- Pumps oil at 25 MPa, driven by an eccentric pin through a sliding block.
- Datum: the pin's mid-plane with the plunger drawn back; forward is the pumping way. Stroke 10.3 mm.
- Ahead: a steel sleeve's face at 20.8; its honed 10 mm bore runs from 28.8 to 49.8; the room beyond it ends at 50.8.
- Behind: a brass plug's face at 10.5, with a blind 8 mm bore 18 deep.
- Between them the room is 23 mm across.
- The block is 13.9 along the stroke, 14 high and 10 thick, its corners chamfered by 2. It moves from 0.9 below the axis to 1.0 above. Its flange runs 5.25 mm beside the axis.
- Force 1,960 N, and 2,200 N when the relief valve opens.
- Runs in oil; 300 a year.

The block has to push forward and back and still slide across, so the plunger's head carries a cross slot. It is 14 wide and 16.5 high, enough for a 14 mm block that moves 1.9. The slot's corners are R2, which the block's chamfers clear.

The head is 22 across and 20 long, with flats 10 apart to let the block's flange pass. At both ends of the stroke 0.5 mm stays free.

The rod is 9.97 across and 30 long. A groove near its end takes a 7 x 1.8 O-ring and a backup ring, since this seal slides under full pressure. Oil also fills the groove ahead of the O-ring and pushes back on its front flank, so the 7 mm core carries only 25 x 38.5 = 960 N, or 25 MPa, and 28 MPa when the relief valve opens: little for hardened steel.

A 7.9 mm tail, 17 long, runs in the plug and keeps the head in line. One flat on it lets oil out of the blind bore.

Rod and slot flanks wear, so I use 100Cr6: turn, mill, harden to 60 HRC, grind.

The part in CadQuery (millimetres):

```python
"""Plunger. z = 0 is the brief's datum; forward, the pumping way, is -Z, and the slot's height lies along Y."""

import math
import cadquery as cq

SLIP = 0.1  # loose sliding clearance
EDGE = 0.5
UNDERCUT_R, UNDERCUT_DEPTH, UNDERCUT_W = 0.6, 0.3, 2.5  # DIN 509 E, at ground shoulders
PLUNGER_D = 10
PLUNGER_L = 30
PLUNGER_PLAY = 0.03
PLUNGER_RING = (7, 1.8)
PLUNGER_BACKUP_T = 1.4
HEAD_D = 22
HEAD_L = 20
HEAD_AF = 10
TAIL_D = 8
TAIL_L = 17
TAIL_FLAT = 3.2
SLOT_W = 14
SLOT_L = 16.5
SLOT_R = 2
PLUNGER_RING_Z = -36
GROOVE_W = {1.5: 2, 1.8: 2.4, 2: 2.6, 2.5: 3.3}  # by the O-ring's cord


def ring_groove(d, ring, middle, backup=0):
    """backup: the thickness of a backup ring above the O-ring."""
    low, high = middle - GROOVE_W[ring[1]] / 2, middle + GROOVE_W[ring[1]] / 2 + backup
    return [(d, low), (ring[0], low), (ring[0], high), (d, high)]


def undercut(d, shoulder, way, inside=False):
    """A grinding relief from the shoulder, up (1) or down (-1), out to the ground diameter."""
    root = d + (2 if inside else -2) * UNDERCUT_DEPTH
    return [(root, shoulder), (root, shoulder + way * (UNDERCUT_W - UNDERCUT_DEPTH / math.tan(math.radians(15)))), (d, shoulder + way * UNDERCUT_W)]


def circles(body, d, z):
    """The round edges of that diameter at that height."""
    return body.edges("%CIRCLE").filter(lambda edge: abs(2 * edge.radius() - d) + abs(edge.Center().z - z) < 0.001).vals()


d, tail, half = PLUNGER_D - PLUNGER_PLAY, TAIL_D - SLIP, HEAD_L / 2
front, back = undercut(d, -half, -1), undercut(tail, half, 1)
profile = [  # diameter, height
    (0, -half - PLUNGER_L),
    (d - 2 * EDGE, -half - PLUNGER_L),
    (d, -half - PLUNGER_L + EDGE),
    *ring_groove(d, PLUNGER_RING, PLUNGER_RING_Z, PLUNGER_BACKUP_T),
    *front[::-1],
    (HEAD_D - 2 * EDGE, -half),
    (HEAD_D, -half + EDGE),
    (HEAD_D, half - EDGE),
    (HEAD_D - 2 * EDGE, half),
    *back,
    (tail, half + TAIL_L - EDGE),
    (tail - 2 * EDGE, half + TAIL_L),
    (0, half + TAIL_L),
]
plunger = (
    cq.Workplane("XZ")
    .polyline([(across / 2, z) for across, z in profile])
    .close()
    .revolve(360, (0, 0), (0, 1))
)
plunger = plunger.newObject(circles(plunger, *front[0]) + circles(plunger, *back[0])).fillet(UNDERCUT_R)

flats = cq.Workplane("XY").rarray(HEAD_AF + HEAD_D, 1, 2, 1).box(HEAD_D, HEAD_D, HEAD_L)
# the slide block runs across this slot
slot = cq.Workplane("XY").box(2 * HEAD_AF, SLOT_L, SLOT_W).edges("|X").fillet(SLOT_R)
# lets the oil out from behind the tail
tail_flat = (
    cq.Workplane("XY", origin=(TAIL_FLAT + TAIL_D / 2, 0, half + UNDERCUT_R))
    .box(TAIL_D, TAIL_D, TAIL_L, centered=(True, True, False))
)

result = plunger.cut(flats).cut(slot).cut(tail_flat)
```
